- Job: carry melt from an injection machine's nozzle to the runner of a cold-runner mould, and release the frozen plastic whole each shot.
- Datum: floor of the mould's recess, on the axis of its bore.
- Below the datum: bore 14 H7, mouth chamfered 1 mm at 45°; parting line at 64 mm, where the part ends flush with a 6 mm wide runner.
- Above the datum: recess 40 mm across, 10 mm deep, nothing to stand out.
- In the floor: two M4 tapped holes, opposite, 12.5 mm from the axis, for socket screws with heads 7 × 4 mm.
- Nozzle: ball end R10, hole 2.5 to 3 mm, pressing along the axis with 20 kN; must not leak.
- Melt: unfilled plastics, 1,000 bar, 180 to 300 °C; factor on yield 1.5 or more, unsupported by the plates.
- Changed with hand tools.
- 3,000 a year.

The nozzle's contact and the frozen plastic decide this part. I turn it in one piece from tempered C45, so no joint carries the 20 kN.

The seat is R11, 1 mm over the ball, so contact starts at the 3.5 mm inlet. Only the seat is induction-hardened, because tempered C45 would crush there.

The bore opens at 3° included to 7.2 mm, wider than the runner. The wall left at the tip is 3.4 mm and has a factor of about 1.8 on yield at 1,000 bar. The cone is spark-eroded, then polished lengthwise.

The head is 35 mm across and 9 mm thick. Counterbores 8 mm across and 4.5 mm deep sink the screws 0.5 mm and leave 1 mm of rim. The seat stops at 3 mm deep, since 4 mm would leave almost no wall beside them.

The shank is ground to 14 g6 for a slip fit. Its R0.8 root clears the plate's chamfer, and the tip stays sharp against flash.

CAD program (CadQuery, mm):

```python
"""Sprue bushing. Nozzle face on z = 0, shank along +z."""

from math import radians, tan
import cadquery as cq

LENGTH = 73
HEAD_D = 35
HEAD_T = 9
HEAD_CHAMFER = 0.5      # underside of the head
FACE_CHAMFER = 0.3      # nozzle side of the head
SHANK_D = 14 - 0.01     # ISO 286 14 g6, for an H7 bore in the mould plates
ROOT_R = 0.8
SEAT_R = 11             # 1 over the radius of an R10 machine nozzle
SEAT_DEPTH = 3
INLET_D = 3.5           # 0.5 to 1 over the nozzle's hole
TAPER = 3               # degrees included, widening to the runner, polished lengthwise
BOLTS = 2
BOLT_CIRCLE = 25
BOLT_HOLE_D = 4.8       # ISO 273 coarse, for M4
CBORE_D = 8             # DIN 974-1, sinks the head of an ISO 4762 M4 screw
CBORE_DEPTH = 4.5


def bore_radius(z):
    """Radius of the sprue bore at z from the nozzle face."""
    return INLET_D / 2 + (z - SEAT_DEPTH) * tan(radians(TAPER / 2))


# Head and shank round the tapered bore; the tip stays sharp against flash
bushing = (
    cq.Workplane("XZ")
    .moveTo(bore_radius(0), 0)
    .lineTo(HEAD_D / 2 - FACE_CHAMFER, 0)
    .lineTo(HEAD_D / 2, FACE_CHAMFER)
    .lineTo(HEAD_D / 2, HEAD_T - HEAD_CHAMFER)
    .lineTo(HEAD_D / 2 - HEAD_CHAMFER, HEAD_T)
    .lineTo(SHANK_D / 2 + ROOT_R, HEAD_T)
    .tangentArcPoint((SHANK_D / 2, HEAD_T + ROOT_R), relative=False)
    .lineTo(SHANK_D / 2, LENGTH)
    .lineTo(bore_radius(LENGTH), LENGTH)
    .close()
    .revolve(360, (0, 0, 0), (0, 1, 0))
)

# Spherical nozzle seat, induction-hardened
seat = cq.Workplane("XY", origin=(0, 0, SEAT_DEPTH - SEAT_R)).sphere(SEAT_R)
bushing = bushing.cut(seat)

# Bolt holes, counterbored from the nozzle face
bushing = (
    bushing.faces("<Z")
    .workplane(origin=(0, 0, 0))
    .polarArray(BOLT_CIRCLE / 2, 0, 360, BOLTS)
    .cboreHole(BOLT_HOLE_D, CBORE_D, CBORE_DEPTH)
)

result = bushing
```
